- Two jobs on a water cannon: close one end of a worm gear's bearing bore, and hold the joints of eight cables.
- Datum: the worm's axis, at the gear case's end face.
- Gear case: four M4 threads at (±21, ±17) mm. A 6202 bearing ends flush there; its inner ring turns.
- On the −x side a 9 mm fillet joins the end face to the round of the gear case. It rises past the end face from 25.9 mm out, and the round stands 1.6 mm proud at 31 mm.
- Cables and their glands: 16 mm (M25), 13 mm (M20), and six of 4 to 6 mm (M12). Gland threads are 7 mm long; the M25 hexagon is 29 mm across flats, the M20 one 24 mm.
- A flat lid with a gasket closes the open side.
- Spray from all sides, IP65.
- 120 a year.

Eight glands need four walls, and the two large ones set the size. Side by side, 32 mm apart, their hexagons just clear each other, which leads to a box of 72 × 74 mm. A depth of 50 mm takes the M25 gland, which is 33.5 mm over its corners.

Their seats set the outer corners. The two seats span 14.5 + 32 + 12 = 58.5 mm, and corners of 6 mm leave 60 mm of flat, so both lie wholly on it. Corners of 8 mm would leave 56 mm, and the M25 thread would have only 0.5 mm of flat beside it to seal on. I ask the designer of gasket and lid for the same 6 mm corners, so that the edges line up.

At 120 a year I mill it from a block of 6061-T6. Casting would need a pattern, and all the faces and threads would still be machined.

The walls are 5 mm. The hollow is a cross, so the corners stay solid and take four M4 lid screws outside the wet edge. The six small glands share the other three walls in pairs.

The floor is 6 mm and is screwed to the gear case from inside. No gasket lies under it, so the gear case's face and the four screws take sealant; without it, spray creeps along the joint and up the screw holes. A recess of 26 mm, 2 mm deep, keeps it off the turning inner ring. On the −x side the underside is cut back by 2.5 mm and clears the gear case's round by 0.9 mm.

The model, in FreeCAD:

```python
"""Junction box. It closes the tilt worm's barrel, and the nozzle's cables meet in it."""

import math
import FreeCAD as App
import Part
from FreeCAD import Vector

SIDES = (-1, 1)
CLEAR = {3: 3.4, 4: 4.5, 5: 5.5, 6: 6.6, 8: 9, 10: 11, 12: 13.5, 16: 17.5}
BARREL_PLATE, BARREL_SCREWS = (52, 44), [(u * 21, v * 17) for u in SIDES for v in SIDES]
JUNCTION, JUNCTION_AT, JUNCTION_WALL, JUNCTION_STEP = (72, 74, 50), (5, 3), 5, 2.5
JUNCTION_SCREWS = [(u * 30, v * 31) for u in SIDES for v in SIDES]
JUNCTION_GLANDS = {"monitor": (90, -15, 25), "cameras": (90, 17, 20), "valve": (0, 12, 12), "nozzle camera": (0, -12, 12), "pattern": (180, 12, 12), "imager": (180, -12, 12),
                   "tilt switch": (270, 12, 12), "tilt motor": (270, -12, 12)}  # the side's direction, the place along it, the thread; one cable in each


def polar(radius, degrees, centre=(0, 0)):
    return centre[0] + radius * math.cos(math.radians(degrees)), centre[1] + radius * math.sin(math.radians(degrees))


def moved(points, by):
    return [(x + by[0], y + by[1]) for x, y in points]


def upright_edges(shape):
    return [e for e in shape.Edges if len(e.Vertexes) == 2 and e.BoundBox.ZLength > 1]


def centred_box(width, height, depth, z):
    """A box around the middle of the junction box, from z upwards."""
    return Part.makeBox(width, height, depth, Vector(JUNCTION_AT[0] - width / 2, JUNCTION_AT[1] - height / 2, z))


def holes(places, z, d, depth):
    """Holes down from the height z."""
    return [Part.makeCylinder(d / 2, depth, Vector(x, y, z), Vector(0, 0, -1)) for x, y in places]


def gland_hole(angle, u, thread, depth):
    out = Vector(*polar(1, angle), 0)
    along = Vector(*polar(1, angle - 90), 0)
    middle = Vector(*polar(JUNCTION[angle // 90 % 2] / 2, angle, JUNCTION_AT), 28)
    return Part.makeCylinder(thread / 2, depth, middle + along * u, out * -1)


def junction_outline():
    width, height, depth = JUNCTION
    block = centred_box(width, height, depth, 0)
    return block.makeFillet(6, upright_edges(block))  # larger rounds would cut into the seats of the two large glands


def junction_room(z):
    width, height, depth = JUNCTION
    room = centred_box(width - 2 * JUNCTION_WALL, 48, depth - z, z)
    room = room.fuse(centred_box(48, height - 2 * JUNCTION_WALL, depth - z, z)).removeSplitter()
    corners = [e for e in upright_edges(room)
               if abs(e.CenterOfMass.x - JUNCTION_AT[0]) + abs(e.CenterOfMass.y - JUNCTION_AT[1]) > 50]
    return room.makeFillet(5.5, corners)


_, height, depth = JUNCTION
box = junction_outline().cut(junction_room(6))
box = box.cut(Part.makeBox(20, 2 * height, JUNCTION_STEP, Vector(-BARREL_PLATE[0] / 2 - 20, -height, 0)))  # clears the round of the gear case

drills = holes([(0, 0)], 2, 26, 2)
drills += holes(BARREL_SCREWS, 6, CLEAR[4], 6)
drills += holes(moved(JUNCTION_SCREWS, JUNCTION_AT), depth, 4, 13)
for angle, u, thread in JUNCTION_GLANDS.values():
    drills.append(gland_hole(angle, u, thread, 14))
for drill in drills:
    box = box.cut(drill)

result = box.removeSplitter()
Part.show(result)
```
